On each of a transformer's three 400 V terminals, a threaded copper stem must be joined to a flat busbar. The upright stem is M48 x 3 and stands 86 above its nut; the busbar, 120 wide with four 13.5 holes, 60 across by 40 along, stands upright above it, parallel to the row of terminals, which are 286 apart and need 100 of clear air between them. The joint carries 2,887 A all the time and 54 kA for 2 s, takes a pull of 1,575 N square to the busbar's face, stands bare in the rain, and must face the busbar wherever the thread happens to end; 600 are needed a year.

A sleeve that screws onto the stem, with a flat flag above it, would waste most of a solid block. At 600 a year it is sand-cast in brass with 1.2 degrees of draft, then machined where it makes contact, and tinned.

The sleeve is 70 across and 88 high. It is slit by 3, and two M10 bolts pinch it, so it locks at any angle and the thread's play closes for the current.

The flag is 120 x 16. Across a row of holes (120 - 27) x 16 = 1,488 mm2 remain, or 1.9 A/mm2; a fault brings 36 A/mm2, but only for 2 s. The pull acts 88 above the flag's root: 1,575 x 88 / 5,120 = 27 MPa.

The flag stands beside the bore, its inner face 6 clear of the thread, so boring and threading tools run straight through. Foot and flag are cast with 2.5 of stock.

The part in FreeCAD (millimetres):

```python
"""LV flag."""

import math
import FreeCAD as App
import Part
from FreeCAD import Vector

CLEAR = {10: 11}


class LV:
    stem = 48
    sleeve, sleeve_h = 70, 88
    flag, flag_h, flag_t = 120, 128, 16
    across = 60


FLAG_HOLE, FLAG_ROWS, FLAG_R, FLAG_OFF, FLAG_ROOT = 13.5, (20, 60), 4, 6, 4
SHELF_T, PINCH_W, PINCH_L, PINCH_SLIT, SPOT_D, SPOT_DEPTH = 16, 32, 26, 3, 28, 1.5
CAST_STOCK, DRAFT, CAST_FILLET = 2.5, 1.2, 3
SIDES = (-1, 1)


def drafted(outline, half):
    """A body parted on y = 0, drafted from outline(0) there to outline(inset) at y = -half and y = half.

    Corners are (x, z), or (x, z, cx, cz) at the end of a quarter round about (cx, cz).
    """
    corners, inset = outline(0), outline(half * math.tan(math.radians(DRAFT)))
    faces = []
    for s in SIDES:
        near = [Vector(p[0], 0, p[1]) for p in corners]
        far = [Vector(p[0], s * half, p[1]) for p in inset]
        sides = []
        for i, corner in enumerate(corners):
            p, q = near[i - 1], near[i]
            if len(corner) == 4:
                centre = Vector(corner[2], 0, corner[3])
                axis = (p - centre).cross(q - centre)
                sides.append(Part.makeLine(p, far[i - 1]).revolve(centre, axis, 90))
            else:
                sides.append(Part.Face(Part.makePolygon([p, q, far[i], far[i - 1], p])))
        rim = [e for f in sides for e in f.Edges if abs(e.CenterOfMass.y) > half - 0.001]
        faces += sides + [Part.Face(Part.Wire(Part.sortEdges(rim)[0]))]
    shell = Part.makeShell(faces)
    shell.sewShape()
    return Part.makeSolid(shell)


def flag_faces(b):
    return b.stem / 2 + FLAG_OFF, b.stem / 2 + FLAG_OFF + b.flag_t


def flag_holes(b):
    return [(s * b.across / 2, b.sleeve_h + b.flag_h - row) for s in SIDES for row in FLAG_ROWS]


def pinch_bolts(b):
    """Places (x, z) of the bolts that close a flag's sleeve."""
    return [(-(b.sleeve + PINCH_L) / 2, share * b.sleeve_h) for share in (0.25, 0.75)]


def flag_blade(b):
    """The flag on its shelf, as cast; a cone blends the shelf into the sleeve."""
    inner, outer = [x + s * CAST_STOCK for x, s in zip(flag_faces(b), SIDES)]
    r, low, top, half = b.sleeve / 2, b.sleeve_h - SHELF_T, b.sleeve_h + b.flag_h + CAST_STOCK, b.flag / 2 + CAST_STOCK

    def section(t):
        x, z = inner - CAST_FILLET, b.sleeve_h + CAST_FILLET
        return [(-5, low + t), (outer - t, low + t), (outer - t, top - t), (inner + t, top - t),
                (inner + t, z), (x, b.sleeve_h - t, x, z), (-5, b.sleeve_h - t)]

    blend = Part.makeCone(r + 1.5 * CAST_FILLET, r - 1, 2 * CAST_FILLET,
                          Vector(0, 0, low + CAST_FILLET), Vector(0, 0, -1))
    blade = drafted(section, half).fuse(blend).removeSplitter()
    edge = [(0, r - 2), (inner, half), (outer + CAST_STOCK, half)]
    points = [Vector(x, -y, 0) for x, y in edge] + [Vector(x, y, 0) for x, y in edge[::-1]]
    plan = Part.Face(Part.makePolygon(points + points[:1]))
    return blade.common(plan.extrude(Vector(0, 0, top + CAST_STOCK)))


def flag_casting(b):
    """Sleeve, pinch lug and flag, parted on y = 0, with stock on the foot and all round the flag."""
    r, lug_end = b.sleeve / 2, b.sleeve / 2 + PINCH_L

    # plan of sleeve and lug, with rounds where they meet
    side, radius = PINCH_W / 2 + SPOT_DEPTH, 2 * CAST_FILLET
    x = -math.sqrt((r + radius) ** 2 - (side + radius) ** 2)
    on_lug, on_sleeve, edges = [], [], []
    for s in SIDES:
        centre = Vector(x, s * (side + radius), 0)
        p, q = Vector(x, s * side, 0), centre * (r / (r + radius))
        middle = centre + ((p - centre) + (q - centre)).normalize() * radius
        edges.append(Part.Arc(p, middle, q).toShape())
        on_lug.append(p)
        on_sleeve.append(q)
    edges.append(Part.Arc(on_sleeve[0], Vector(r, 0, 0), on_sleeve[1]).toShape())
    end = -lug_end - CAST_STOCK
    edges += Part.makePolygon([on_lug[0], Vector(end, -side, 0), Vector(end, side, 0), on_lug[1]]).Edges
    plan = Part.Face(Part.Wire(Part.sortEdges(edges)[0]))
    plan.translate(Vector(0, 0, -2 * CAST_STOCK))
    sleeve = plan.extrude(Vector(0, 0, b.sleeve_h + 3 * CAST_STOCK))

    def section(t):
        low, top, corner = -CAST_STOCK, b.sleeve_h, 10
        x = corner - lug_end
        return [(lug_end, low + t), (lug_end, top - t),
                (x, top - t), (t - lug_end, top - corner, x, top - corner),
                (t - lug_end, low + corner), (x, low + t, x, low + corner)]

    sleeve = sleeve.common(drafted(section, b.sleeve))
    return sleeve.fuse(flag_blade(b)).removeSplitter()


b = LV

inner, outer = flag_faces(b)
height = b.sleeve_h + b.flag_h

outline = Part.makeBox(2 * b.flag, b.flag, height, Vector(outer - 2 * b.flag, -b.flag / 2, 0))
corners = [e for e in outline.Edges if e.CenterOfMass.z > height - 0.001 and abs(e.CenterOfMass.y) > 1]
outline = outline.makeFillet(FLAG_R, corners)
part = flag_casting(b).common(outline)

for y, z in flag_holes(b):
    part = part.cut(Part.makeCylinder(FLAG_HOLE / 2, b.flag, Vector(0, y, z), Vector(1, 0, 0)))

part = part.cut(Part.makeBox(inner, b.flag, b.flag_h, Vector(0, -b.flag / 2, b.sleeve_h + FLAG_ROOT)))
part = part.cut(Part.makeCylinder(b.stem / 2, 2 * height, Vector(0, 0, height), Vector(0, 0, -1)))
part = part.cut(Part.makeBox(b.flag, PINCH_SLIT, 2 * b.sleeve_h, Vector(-b.flag, -PINCH_SLIT / 2, 0)))

for x, z in pinch_bolts(b):
    part = part.cut(Part.makeCylinder(CLEAR[10] / 2, 2 * PINCH_W, Vector(x, PINCH_W, z), Vector(0, -1, 0)))
    for s in SIDES:
        part = part.cut(Part.makeCylinder(SPOT_D / 2, PINCH_W, Vector(x, (s + 0.5) * PINCH_W, z), Vector(0, -1, 0)))

result = part.removeSplitter()
Part.show(result)
```
